This part holds a liquid sample while a counter reads light flashes through its wall. A twist-on cap closes it. Heights are from the standing face.

- Closed cap: flat ceiling at 60.0 mm, a stop between 23.2 and 24.9 mm diameter; skirt edge at 50.0 mm, untouched.
- Six equal right-hand lugs in its 25.7 mm bore: lead 12 mm, crest 24.6 mm, 0.9 mm wide at 25.05 mm diameter, 30° flanks. Each spans −50° to +70°, its 0° point at 54.1 mm.
- They pull with 130 N, need 0.2 mm axial play and come free after 90°.
- Cap's sealing bead: 23.16 mm diameter at 57.8 mm, squeezed 0.2 mm.
- Room for 20 mL plus 2 mL of air; no inner shoulder.
- Diameter 25 to 30 mm; steady on flat floors; held in wet gloves.
- Water, ethanol, toluene, for counting, not storage; 4 to 40 °C.
- At most 7.2 g; 5 million a year.

The wall must pass light and bear toluene for as long as a count takes, so I choose unpigmented polypropylene. Toluene swells it and seeps through in time, so samples must not be stored in it. At this volume it is injection moulded, with a long core and two slides round the neck.

The rim stands at 60 mm and stops the cap. The bore is 22.96 mm where the bead rests, in a 3 mm seat with 0.6° draft. Below it the bore narrows at 0.5° to 22.0 mm, giving about 23 mL.

The neck is 24.4 mm across, 0.1 mm a side inside the lugs. Its six ramps reach 25.5 mm, so they overlap the lugs by 0.45 mm. They are up to 90° long, to let go after 90°, and flattened for 15° each side of the slides' split, where the helix would catch.

The shoulder at 49.7 mm clears the skirt by 0.3 mm. The 1.5 mm wall keeps the part near 6.4 g. Sixteen ribs along the draw give grip. The base is dished, with the gate in a dimple, so only the outer ring touches the floor.

The model, in CadQuery:

```python
"""Vial."""

from math import atan2, copysign, cos, radians, sin, tan
import cadquery as cq

HEIGHT = 61
VIAL_DRAFT = 0.5
VIAL_TAPER = tan(radians(VIAL_DRAFT))
INSIDE_R = 0.3
SINK = 0.3  # how far ribs and threads are rooted in their wall
CAP_H = 11
CAP_TOP = 1
CAP_Z, CEILING = HEIGHT - CAP_H, CAP_H - CAP_TOP
BODY_D, BASE_EDGE_R = 25.8, 0.3
BAND_D, BAND_Z = 26.4, 48.3
RIBS, RIB_W, RIB_FLANK = 16, 0.9, 65
RIB_TOP_D, RIB_FOOT_D, RIB_START_Z, RIB_FULL_Z = 26.35, 25.8, 0.1, 0.7
FLOOR_T, FLOOR_R, GATE_D = 1.4, 0.6, 5.5
RING_W, BASE_RECESS, GATE_DEPTH = 1.4, 0.3, 0.3  # standing ring, dished base and gate dimple
MOUTH_D, MOUTH_LEAD_IN, MOUTH_FLARE = 23, 0.5, 0.1
SEAT_H, SEAT_TAPER = 3, tan(radians(0.6))  # the polished length of bore below the lead-in, and its draft
NECK_D, NECK_ROOT_D, NECK_BLEND_H = 24.4, 25.2, 2
SKIRT_GAP = 0.3  # the rim stops the cap before its skirt lands
BASE_D = BODY_D - 2 * BAND_Z * VIAL_TAPER
RIM_Z, SHOULDER_Z = CAP_Z + CEILING, CAP_Z - SKIRT_GAP
STARTS, LEAD, TURN = 6, 12, 90
FLANK, THREAD_PLAY = 30, 0.2  # a slope that strips off the cap's core, and the play along the axis
RAMP_D, RAMP_R, RAMP_Z = 25.5, 0.1, 55  # on the neck, TURN degrees long: crest, edge radius, height of the middle
LUG_D = 24.6
RUN_OUT, SPLIT_RELIEF = 10, 15  # degrees of lead-in at each end, and of flat each side of the mould's split
THREAD_W = (LEAD / STARTS - THREAD_PLAY) / 2


def gate_arc_middle(z):
    """The point halfway along the gate dimple's arc, which meets the dished face at height z."""
    sphere_r = ((GATE_D / 2) ** 2 + GATE_DEPTH**2) / (2 * GATE_DEPTH)
    half = atan2(GATE_DEPTH, GATE_D / 2)
    return sphere_r * sin(half), z + GATE_DEPTH - sphere_r * (1 - cos(half))


def thread_start(root_d, crest_d, edge_r, first, last, z):
    """A ramp or a lug between two angles, at height z on +X. Its crest runs out into the wall at both ends."""
    pitch_r, out = (RAMP_D + LUG_D) / 4, copysign(1, crest_d - root_d)
    foot, tail = root_d / 2 - out * SINK, root_d / 2 - out * SINK / 3
    sections = []
    for angle in range(first, last + 1, 5):
        fade = max(0, 1 - min(angle - first, last - angle) / RUN_OUT)
        crest = crest_d / 2 + (tail - crest_d / 2) * fade**3
        flank = [(r, THREAD_W / 2 - out * (r - pitch_r) * tan(radians(FLANK))) for r in (foot, crest)]
        height = z + LEAD * angle / 360
        outline = [(r, height - h) for r, h in flank] + [(r, height + h) for r, h in reversed(flank)]
        section = (
            cq.Sketch()
            .polygon(outline + outline[:1])
            .vertices(">X" if out > 0 else "<X")
            .fillet(edge_r)
        )
        a = radians(angle)
        plane = cq.Plane(origin=(0, 0, 0), xDir=(cos(a), sin(a), 0), normal=(sin(a), -cos(a), 0))
        sections.append(section.moved(cq.Location(plane)))
    return cq.Workplane("XY").placeSketch(*sections).loft()


def neck_ramps():
    """The ramps, flattened where the neck's two slides meet on the Y axis, so that these draw clear."""
    flat_y = NECK_D / 2 * cos(radians(SPLIT_RELIEF))
    ramp = thread_start(NECK_D, RAMP_D, RAMP_R, -TURN // 2, TURN // 2, RAMP_Z)
    ramps = ramp
    for i in range(1, STARTS):
        ramps = ramps.union(ramp.rotate((0, 0, 0), (0, 0, 1), i * 360 / STARTS))
    return ramps.intersect(cq.Workplane("XY").ellipse(2 * BAND_D, flat_y).extrude(RIM_Z))


def grip_rib():
    """One rib on +X, from its sloping foot up to the band."""
    foot = BASE_D / 2 - BASE_EDGE_R - SINK
    sections = []
    for z, crest in ((RIB_START_Z, foot + SINK), (RIB_FULL_Z, RIB_FOOT_D / 2), (BAND_Z, RIB_TOP_D / 2)):
        root_w = RIB_W + 2 * (crest - foot) / tan(radians(RIB_FLANK))
        outline = [(crest, -RIB_W / 2), (crest, RIB_W / 2), (foot, root_w / 2), (foot, -root_w / 2)]
        sections.append(cq.Wire.makePolygon([cq.Vector(x, y, z) for x, y in outline], close=True))
    return cq.Workplane(obj=cq.Solid.makeLoft(sections, True))


def vial_room():
    """The inside, from the floor to the rim: 23 mL. The floor follows the dished base."""
    seat_z, dish_z = RIM_Z - MOUTH_LEAD_IN, FLOOR_T + BASE_RECESS
    bore_r = MOUTH_D / 2 - SEAT_H * SEAT_TAPER
    floor_r = bore_r - (seat_z - SEAT_H - FLOOR_T) * VIAL_TAPER
    return (
        cq.Workplane("XZ")
        .polyline([(0, dish_z + GATE_DEPTH), (0, RIM_Z), (MOUTH_D / 2 + MOUTH_FLARE, RIM_Z),
                   (MOUTH_D / 2, seat_z), (bore_r, seat_z - SEAT_H), (floor_r, FLOOR_T), (GATE_D / 2, dish_z)])
        .threePointArc(gate_arc_middle(dish_z), (0, dish_z + GATE_DEPTH))
        .close()
        .revolve(360, (0, 0, 0), (0, 1, 0))
        .edges("<Z")
        .fillet(FLOOR_R)
    )


rib, ramps, room = grip_rib(), neck_ramps(), vial_room()
vial = (
    cq.Workplane("XZ")
    .polyline([(GATE_D / 2, BASE_RECESS), (BASE_D / 2 - RING_W, 0), (BASE_D / 2, 0),  # base
               (BODY_D / 2, BAND_Z), (BAND_D / 2, BAND_Z), (BAND_D / 2, SHOULDER_Z),  # wall and band
               (NECK_ROOT_D / 2, SHOULDER_Z), (NECK_D / 2, SHOULDER_Z + NECK_BLEND_H), (NECK_D / 2, RIM_Z),  # neck
               (0, RIM_Z), (0, BASE_RECESS + GATE_DEPTH)])
    .threePointArc(gate_arc_middle(BASE_RECESS), (GATE_D / 2, BASE_RECESS))
    .close()
    .revolve(360, (0, 0, 0), (0, 1, 0))
)
vial = vial.edges("%CIRCLE").filter(lambda e: abs(e.radius() - BASE_D / 2) < 0.001).fillet(BASE_EDGE_R)
vial = vial.edges("%CIRCLE").filter(lambda e: abs(e.radius() - NECK_ROOT_D / 2) < 0.001).fillet(INSIDE_R)
for i in range(RIBS):
    vial = vial.union(rib.rotate((0, 0, 0), (0, 0, 1), i * 360 / RIBS))
vial = vial.union(ramps).cut(room)

result = vial
```
